- Holds one suction cup under a plate and leads the cup's air into a channel inside that plate.
- Heights from the plate's top face. A sealing washer lies on it, 1.5 mm thick, 16.7 mm bore, 24 mm outside.
- Hole in the plate: 16.5 mm down to −8, then 22 mm. The channel, 16.5 mm across, crosses at −17.5.
- Cup: M16 x 1.5 female thread from −36 to −52, with a strainer right below.
- An uncovered cup may take only about 7 m³/h of free air, so that the others keep their vacuum.
- Pull up to 400 N, tightened to 20 N m from above with a spanner.
- Wet clay and wash water.
- 120 a year.

This is a screw with an air passage, so I turn it from 24 mm hexagon bar and keep the bar's flats as the head. Free-cutting steel suits the drilling and threading; yellow-passivated zinc protects it from the wash water.

It is 52 mm long under the head, so its tip stops at −50.5, short of the strainer, with about 14 mm of thread in the cup. The first 9 mm stay at 16 mm to centre it in the plate. Below that, a 13 mm neck leaves room for air in the channel.

An 8 mm bore comes up from the tip and ends blind, so the head needs no plug. One 4 mm cross hole meets it at channel height. That hole is the throttle: at full vacuum it passes about 7.2 m³/h.

At 20 N m the screw pulls roughly 6 kN. Across the 72 mm² left at the hole, that is under 90 MPa.

The part in build123d (millimetres):

```python
"""Cup stem. A hollow screw: it holds a cup and leads its air through the throttle into the gallery.

z = 0 is the underside of its head, which lies on the washer, 1.5 mm above the plate's top face.
"""

import math
from build123d import *

M16F, M18F, M22F, M25F, M40F, M45F = [(d, 1.5) for d in (16, 18, 22, 25, 40, 45)]
PLATE_T = 35
GALLERY_Z = -PLATE_T / 2
TOP_SEAL = (16.7, 19.33, 24, 1.5)
STEM_AF, STEM_HEAD_H = 24, 8.5
STEM_L, STEM_SHANK_L, STEM_THREAD_L, STEM_NECK_D = 52, 9, 24, 13
STEM_BORE_D, STEM_BORE_L = 8, 37
THROTTLE_D, THROTTLE_Z = 4, GALLERY_Z - TOP_SEAL[3]
UP = (Align.CENTER, Align.CENTER, Align.MIN)


def half_section(points):
    """The outline (radius, height) of a round piece."""
    with BuildSketch(Plane.XZ) as section:
        Polygon(*points, align=None)
    return section.sketch


def point_length(d):
    """Length of a 140 degree drill point."""
    return d / 2 * math.tan(math.radians(20))


def blind_hole(d, depth, thread=None, thread_l=0):
    """A drilled hole along -z, tapped over its first thread_l."""
    mouth = [(thread[0] / 2, 0), (thread[0] / 2, -thread_l), (d / 2, -thread_l)] if thread else [(d / 2, 0)]
    with BuildPart() as hole:
        revolve(half_section([(0, 0), *mouth, (d / 2, -depth), (0, -depth - point_length(d))]), Axis.Z)
    return hole.part


def hexagon(across, height):
    """A hexagon whose upper corners are turned off at 30 degrees."""
    with BuildPart() as part:
        with BuildSketch():
            RegularPolygon(across / 2, 6, major_radius=False)
        extrude(amount=height)
        Cone(across / 2 - 1 + height * math.sqrt(3), across / 2 - 1, height, align=UP, mode=Mode.INTERSECT)
    return part.part


def cup_stem_shank():
    r, neck, thread_top = M16F[0] / 2, STEM_NECK_D / 2, STEM_THREAD_L - STEM_L
    step = r - neck
    return [(r - 1, -STEM_L), (r, 1 - STEM_L), (r, thread_top), (neck, thread_top + 2 * step), (neck, -STEM_SHANK_L - step), (r, -STEM_SHANK_L), (r, 0)]


with BuildPart() as stem:
    add(hexagon(STEM_AF, STEM_HEAD_H))
    revolve(half_section([(0, -STEM_L), *cup_stem_shank(), (0, 0)]), Axis.Z)
    with Locations(Location((0, 0, -STEM_L), (180, 0, 0))):
        add(blind_hole(STEM_BORE_D, STEM_BORE_L), mode=Mode.SUBTRACT)
    with Locations(Location((0, 0, THROTTLE_Z), (90, 0, 0))):
        Cylinder(THROTTLE_D / 2, STEM_AF, align=UP, mode=Mode.SUBTRACT)

result = stem.part
```
